We need a bumper round the nose of a 750 kg barn robot, made in two halves that meet on the centreline; this is one of them, 300 a year. Stalled against a post it takes 2.5 kN rearward; turning against a wall, 2 kN inward at its rear end.

Measure from the deck's front edge on the centreline. That edge runs straight for 115 mm, bows back on a 579.5 mm radius through 40 degrees, runs straight again for 141 mm, and then turns to point rearward. The bumper follows it with a small gap, its middle 122 mm above the floor. Two 90 mm wide lugs are welded to its inner side: one centred 65 mm from the centreline, the other in the middle of the oblique straight. Its rear end lies in a corner block's slot, 34.2 mm wide, 627 mm out and about 360 back. Slurry splashes it daily.

The slot takes standard 33.7 mm tube, and I use it in 304 stainless with a 2.6 mm wall. The longest free stretch between lugs is about 450 mm. With 2.5 kN in its middle and the ends taken as free to turn, it sees 281 N m, or 153 MPa in a section of 1,835 mm³. The rear end stands 168 mm beyond its lug, so turning is worse: 2 kN × 168 mm = 336 N m, or 183 MPa. That stays just below the steel's yield of about 200 MPa.

The centreline keeps 20.5 mm outside the deck's edge, which leaves a gap of 3.65 mm. The bow is therefore rolled to 600 mm, and the corner bent to 51. The straights of 115 and 141 mm are both longer than a lug, so the lugs need no curved edge. A last leg of 111 mm ends in the corner block.

All bends lie in one plane, so the same piece turned over makes the other half. Both ends have a 1 mm chamfer.

The model, in OpenSCAD:

```openscad
/*
Bumper half, drawn as the left one. The nose points to -y, and the robot's left side is at +x.
The centreline is x = 0, the deck's front edge there lies at y = -890.5, and z = 0 is the tube's middle, 122 above the floor.
*/

$fn = 96;

BUMPER_D = 33.7;
BUMPER_WALL = 2.6;
BUMPER_Y = -911;
BUMPER_X = 627;
BUMPER_END = -530;
BUMPER_FLAT = 115;
BUMPER_R = 600;
BUMPER_TURN = 40;
CORNER_R = 51;
BUMPER_SLANT = (BUMPER_X - BUMPER_FLAT - BUMPER_R * sin(BUMPER_TURN) - CORNER_R * (1 - sin(BUMPER_TURN))) / cos(BUMPER_TURN);
BUMPER_LEG = BUMPER_END - BUMPER_Y - BUMPER_R * (1 - cos(BUMPER_TURN)) - BUMPER_SLANT * sin(BUMPER_TURN) - CORNER_R * cos(BUMPER_TURN);
BUMPER_CHAMFER = 1;

// The left half of the bumper's centre line, as [x, y, heading].
bumper_line = [
    [0, BUMPER_Y, 0],
    // bow
    for (a = [0 : 1 : BUMPER_TURN])
        [BUMPER_FLAT + BUMPER_R * sin(a), BUMPER_Y + BUMPER_R * (1 - cos(a)), a],
    // corner
    for (a = [BUMPER_TURN : 2 : 90])
        [BUMPER_X - CORNER_R * (1 - sin(a)), BUMPER_END - BUMPER_LEG - CORNER_R * cos(a), a],
    [BUMPER_X, BUMPER_END, 90]
];

// A circle of radius r square to the path at p, shifted along the heading.
function ring(p, r, shift = 0) = [
    for (i = [0 : $fn - 1])
        let (t = 360 * i / $fn, a = p[2])
        [
            p[0] + shift * cos(a) - r * cos(t) * sin(a),
            p[1] + shift * sin(a) + r * cos(t) * cos(a),
            r * sin(t)
        ]
];

// A bent tube with its outer end edges chamfered.
module tube(path, d, wall, chamfer) {
    last = len(path) - 1;
    // out along the outer skin, back along the bore
    rings = [
        ring(path[0], d / 2 - chamfer),
        ring(path[0], d / 2, chamfer),
        for (i = [1 : last - 1]) ring(path[i], d / 2),
        ring(path[last], d / 2, -chamfer),
        ring(path[last], d / 2 - chamfer),
        for (i = [last : -1 : 0]) ring(path[i], d / 2 - wall)
    ];
    n = len(rings);

    polyhedron(
        points = [for (r = rings) for (p = r) p],
        faces = [
            for (i = [0 : n - 1])
                for (j = [0 : $fn - 1])
                    let (i2 = (i + 1) % n, j2 = (j + 1) % $fn)
                    [i * $fn + j, i2 * $fn + j, i2 * $fn + j2, i * $fn + j2]
        ],
        convexity = 6
    );
}

tube(bumper_line, BUMPER_D, BUMPER_WALL, BUMPER_CHAMFER);
```
